A robot's sensor head turns round a fixed stainless spindle, 45 mm across, on two preloaded ball bearings. Should gas ever burn inside, the gap between spindle and turning hub must cool the flame: it has to be at least 25 mm long, with no more than 0.15 mm of play across the diameter. This piece makes that gap. Measured up from the lower bearing's top face, the next bearing starts at 38, and the hub has a 54 mm bore from 3 to 35. The head turns without end at up to 30° a second, and nobody services this place. 60 a year.

The bearings do the guiding, so this sleeve should never touch the spindle; it only has to keep a narrow gap. If it does rub, phosphor bronze will not seize on stainless steel, which a stainless hub bored to the same size might.

It is 30 mm long, which fits the 32 mm bore with room at both ends. With its edges broken by 0.5 it still leaves 29 mm of gap, against the 25 asked.

The outside is 54.08, a press fit in the hub. Pressing closes the bore, so I turn that to 45.18 and expect about 0.12 of play once it is in, inside the 0.15 limit. The wall comes to 4.45.

It is turned from cored bar. Bore and outside are cut in one holding, so that the gap is even all round.

The part in CadQuery (millimetres):

```python
"""Pan flame sleeve. The lower bearing's top face is at z = 46, so the sleeve stands from 4 to 34 above it."""

import cadquery as cq

PAN_SLEEVE = (50, 80)
SLEEVE_GRIP, SLEEVE_PLAY = 0.08, 0.18  # pressed in, a flame sleeve closes to 0.12 of play

SPINDLE_D = 45
PAN_SLEEVE_OD = 54


def ring(bore, d, z0, z1, edge):
    """A plain ring about Z, with its edges broken."""
    return (
        cq.Workplane("XY", origin=(0, 0, z0))
        .circle(d / 2)
        .circle(bore / 2)
        .extrude(z1 - z0)
        .faces("<Z or >Z")
        .edges()
        .chamfer(edge)
    )


def make_pan_flame_sleeve():
    return ring(SPINDLE_D + SLEEVE_PLAY, PAN_SLEEVE_OD + SLEEVE_GRIP, *PAN_SLEEVE, 0.5)


result = make_pan_flame_sleeve()
```
